Shaft of a valve pod: it presses and turns the rotor seal. Stations from its rear end; angles from the front, 90° up.

- Coupling: covers 0 to 8.5, with an 8 mm bore and a flat 3.32 above the axis; a 2.5 mm cross pin runs vertically at 4.5.
- Loading nut and thrust bearing: bores of 8, between 9.5 and 30.
- Four disc springs, 16 × 8.2: from 30 to 34, pushing forwards with 1,010 N.
- Body: bore 17 from 26 to 43, with a stop pocket from 37.5 to 43 out to radius 14. The pocket stops a 3 mm hardened pin, 8 long, centred at 39.8 with its tip at radius 11.5, 60° at one end of the stroke.
- Bearing ring, bore 14.06, and a lip seal for 14: 43.1 to 50.2.
- Rotor seal: starts at 51; three 2.5 mm drive pins, 6 long and half sunk, at radius 4.5 (90°, 190°, 310°).
- Turns 60°; 1.77 N m at a stall.
- 3,000 a year.

Three diameters do the work, turned from 303 stainless steel, which stands a solvent leak. The journal, 7.96 mm, runs in the 8 mm bores. The shoulder, 16 mm, gives the springs a flat seat. The head, 13.96 mm, turns in the bearing ring and carries the seal on its flat end.

The journal is turned first and then held in a collet for the head, so that the two run true.

The shoulder is 8.5 mm long and also holds the stop pin, which sits 4.5 mm deep in it and stands 3.5 mm out. All pin holes are reamed 0.02 mm under size for a press fit, except the cross hole, which takes a spring pin at 2.5 mm.

A flat 3.3 mm from the axis and 9 mm long sets the coupling's angle to the drive pins. Chamfers lead the journal into the coupling and the head into the lip seal.

CAD program (CadQuery, mm):

```python
"""Shaft."""

from math import cos, radians, sin
import cadquery as cq

PRESS = 0.02
JOURNAL_D = 7.96
RIM = 77
BODY_L = 31
SPIGOT_L = 15
BODY_AT = RIM - SPIGOT_L
STROKE = 60
STOP_PIN = (3, 8)
STOP_TIP_R = 11.5
RING_AT = BODY_AT + BODY_L
RING_L = 12.5
PIN_ROOM = 0.5  # under a pin in its blind hole
STATOR_AT = RING_AT + RING_L
SEAT_H = 0.5
SEAL_T = 4
SEAL_AT = STATOR_AT - SEAT_H - SEAL_T
DRIVE_PIN, DRIVE_R, DRIVE_ANGLES = (2.5, 6), 4.5, (90, 190, 310)  # three unlike gaps: the seal fits one way, channels out
SHAFT_AT, HEAD_D, HEAD_L, SHOULDER_D, SHOULDER_L, STOP_Z = 50, 13.96, 8.5, 16, 8.5, 39.8
SHAFT_L = SEAL_AT - SHAFT_AT
SHAFT_FLAT, SHAFT_FLAT_L = 3.3, 9  # times the coupling's wide tooth to the rotor
CROSS_PIN, CROSS_AT = (2.5, 16), 54.5


def polar(r, angle):
    return r * cos(radians(angle)), r * sin(radians(angle))


def radial(angle, r, z):
    """The plane at radius r whose normal points away from the axis."""
    return cq.Plane(origin=(*polar(r, angle), z), xDir=(0, 0, 1), normal=(*polar(1, angle), 0))


SHAFT_NECK = SHAFT_L - HEAD_L - SHOULDER_L
SHAFT_OUTLINE = [(JOURNAL_D / 2 - 0.5, 0), (JOURNAL_D / 2, 0.5), (JOURNAL_D / 2, SHAFT_NECK), (SHOULDER_D / 2, SHAFT_NECK),
                 (SHOULDER_D / 2, SHAFT_L - HEAD_L), (HEAD_D / 2, SHAFT_L - HEAD_L), (HEAD_D / 2, SHAFT_L - 0.7), (HEAD_D / 2 - 0.3, SHAFT_L)]
STOP_ANGLE = 90 - STROKE / 2

shaft = (
    cq.Workplane("XZ")
    .polyline([(0, 0), *SHAFT_OUTLINE, (0, SHAFT_L)])
    .close()
    .revolve(360, (0, 0, 0), (0, 1, 0))
)

flat = (
    cq.Workplane("XY")
    .center(0, SHAFT_FLAT + JOURNAL_D / 2)
    .rect(JOURNAL_D, JOURNAL_D)
    .extrude(SHAFT_FLAT_L)
)
shaft = shaft.cut(flat)

drive_holes = (
    cq.Workplane("XY", origin=(0, 0, SHAFT_L))
    .pushPoints([polar(DRIVE_R, a) for a in DRIVE_ANGLES])
    .circle((DRIVE_PIN[0] - PRESS) / 2)
    .extrude(-(DRIVE_PIN[1] / 2 + PIN_ROOM))
)
shaft = shaft.cut(drive_holes)

stop_hole = (
    cq.Workplane(radial(STOP_ANGLE, STOP_TIP_R, STOP_Z))
    .circle((STOP_PIN[0] - PRESS) / 2)
    .extrude(-(STOP_PIN[1] + PIN_ROOM))
)
shaft = shaft.cut(stop_hole)

cross_hole = (
    cq.Workplane("XZ", origin=(0, 0, CROSS_AT - SHAFT_AT))
    .circle(CROSS_PIN[0] / 2)
    .extrude(JOURNAL_D, both=True)
)
shaft = shaft.cut(cross_hole)

result = shaft
```
